On a rover's camera head, two servos sit in a plastic carrier between two side plates, and their rear needs a guard against knocks. Heights count from the turntable that they stand on, x from the middle. The carrier has two bosses, 8 mm across, at x ±18 mm and 30 mm up, with pilots for 2.9 mm tapping screws; their ends lie just behind the side plates' rear edges. The side plates' outer faces are at x ±27 mm. Servo leads come out in the middle at heights of 18 and 43 mm, and must be free to loop behind the guard. There's no load beyond a careless hand. Two a year.

A flat plate does the job, since both bosses end in one plane. I cut it by laser from 2 mm 5052-H32, stiff enough to lean on with only two screws, then tumble and paint it, because hands touch its edges.

It is 50 mm wide, so it stays inside the side plates' outer faces, and runs from 3 to 58 mm above the turntable. Nothing scrapes there: the turntable turns with it and ends 20 mm in front of it, and the fixed base that it swings over lies 14 mm below its lower edge.

Both leads leave in the middle, one above the other. One upright window, 14 mm wide and from 10 to 51 mm high, serves them both and lets a lead loop from one servo to the other without being threaded through separate holes. Its corners are rounded to 4 mm. Beside it 18 mm of plate remain on each side, with the 3.4 mm screw holes at x ±18 mm, well away from the window and the outer edge.

The model, in CadQuery:

```python
"""Yoke back. z counts from the ground, with the turntable's top at 1046; y runs rearward from the axis on which the head pans."""

import cadquery as cq

CLEAR = {2.5: 2.9, 3: 3.4, 4: 4.5, 5: 5.5, 6: 6.6, 8: 9}

YOKE_HALF, YOKE_T = 25, 2
YOKE_BACK_Y, YOKE_BACK_Z = 58, (1049, 1104)
YOKE_BACK_SCREWS = [(x, YOKE_BACK_Y, 1076) for x in (-18, 18)]

low, high = YOKE_BACK_Z
middle = (low + high) / 2
ACROSS = cq.Plane.named("XZ", origin=(0, YOKE_BACK_Y + YOKE_T, middle))  # outlines in (x, z), extruded toward -y

plate = cq.Workplane(ACROSS).rect(2 * YOKE_HALF, high - low).extrude(YOKE_T).edges("|Y").fillet(2)

# way for the servos' leads
window = cq.Workplane(ACROSS).rect(2 * 7, high - low - 2 * 7).extrude(YOKE_T).edges("|Y").fillet(4)

screws = (
    cq.Workplane(ACROSS)
    .pushPoints([(x, z - middle) for x, _, z in YOKE_BACK_SCREWS])
    .circle(CLEAR[3] / 2)
    .extrude(YOKE_T)
)

result = plate.cut(window).cut(screws)
```
